A pool robot drains through its rear when it is lifted out. A rubber flap covers the drain from outside, and this part is the flap's seat.

Measure from the centre of the drain, x across and z up, on the plane where the flap lies.

- The flap is 1.5 mm sheet, x ±59, z −27 to +28.5, with four 3 mm holes at x ±15 and ±45, z +24.
- A rib of the grille clamps it at z +18.8 to +20.6. Below that it swings outward.
- The part joins for good to the end of the grille's box on the same plane: outside ±63.4 × ±31.4 with corners of 5.4 mm radius, wall 1.6 mm.
- Box and part enter together through an opening of ±64.6 × ±32.6.
- In use, the pump's suction of 5 kPa pulls the flap inward. It must stay shut and must not be drawn through.
- Chlorinated water and sun. 20,000 a year.

The seat needs a large opening and close support for soft rubber, and the two conflict. Over one opening 35 mm high, 1.5 mm rubber of about 5 MPa with a loose lower edge would sag 14 mm or more in bending, and slip off that edge. Six windows of 16 × 35 mm cut the span to 16 mm and the sag to about 1 mm, and still leave 3,300 mm² open. The bars between them are 3 mm wide and 2.5 deep. Each carries 19 × 0.005 = 0.1 N/mm. Only the box's wall holds the frame, so the bars bend with it over the 61 mm from wall to wall: at most 0.095 × 61² / 8 = 44 N mm, which is 14 MPa on their 3.1 mm³, about a third of ASA's strength.

The flap overlaps the windows by 3.5 mm at the sides and 4 mm below. Four tapered pegs, 3 mm thick and 4 long, hang it while the grille is fitted.

It is moulded in ASA, which stands sun and pool water. A tongue 1.2 mm high fits just inside the grille's box and centres the frame, while the rim outside it meets the box's end for welding. Everything draws in one direction, so the mould needs no slides.

The part in OpenSCAD (millimetres):

```openscad
// Flap frame. The seat of the drain flap
//
// Drawn where it sits in the robot: the centre of the drain, on the flap's plane, is at (0, 143, 198), and +y points outward

$fn = 96;
eps = 0.01;

DRAIN_X = 64;
DRAIN_Y = 143;
DRAIN_LOW = 166;
DRAIN_HIGH = 230;
DRAIN_PEGS = [-45, -15, 15, 45];
DRAIN_PEG_Z = 222;

// A round boss along y that has its size at start and narrows toward end.
module post(d, start, end, draft) {
    length = end - start;
    translate([0, start - eps, 0])
        rotate([-90, 0, 0])
            cylinder(h = length + eps, r1 = d / 2, r2 = d / 2 - length * tan(draft));
}

// A block from y0 to y1 with rounded corners, grown all round by grow0 at y0 and grow1 at y1.
module rectangle(u0, u1, v0, v1, radius, y0, y1, grow0 = 0, grow1 = 0) {
    hull()
        for (u = [u0 + radius, u1 - radius], v = [v0 + radius, v1 - radius])
            translate([u, y0, v])
                rotate([-90, 0, 0])
                    cylinder(h = y1 - y0, r1 = radius + grow0, r2 = radius + grow1);
}

module drain_box(grow0, y0, grow1, y1) {
    rectangle(-DRAIN_X, DRAIN_X, DRAIN_LOW, DRAIN_HIGH, 6, y0, y1, grow0, grow1);
}

module plate() {
    difference() {
        drain_box(-0.55, DRAIN_Y - 2.5, -0.6, DRAIN_Y);
        for (k = [0:5]) {
            x = 19 * k - 47.5;
            rectangle(x - 8, x + 8, DRAIN_LOW + 9, DRAIN_PEG_Z - 12, 3,
                      DRAIN_Y - 2.5 - eps, DRAIN_Y + eps);
        }
    }
}

// a tongue locates it in the grille
module tongue() {
    difference() {
        drain_box(-2.3, DRAIN_Y - eps, -2.36, DRAIN_Y + 1.2);
        drain_box(-3.4, DRAIN_Y - 2 * eps, -3.34, DRAIN_Y + 1.2 + eps);
    }
}

union() {
    plate();
    tongue();
    for (x = DRAIN_PEGS)
        translate([x, DRAIN_Y, DRAIN_PEG_Z])
            post(3, 0, 4, 2);
}
```
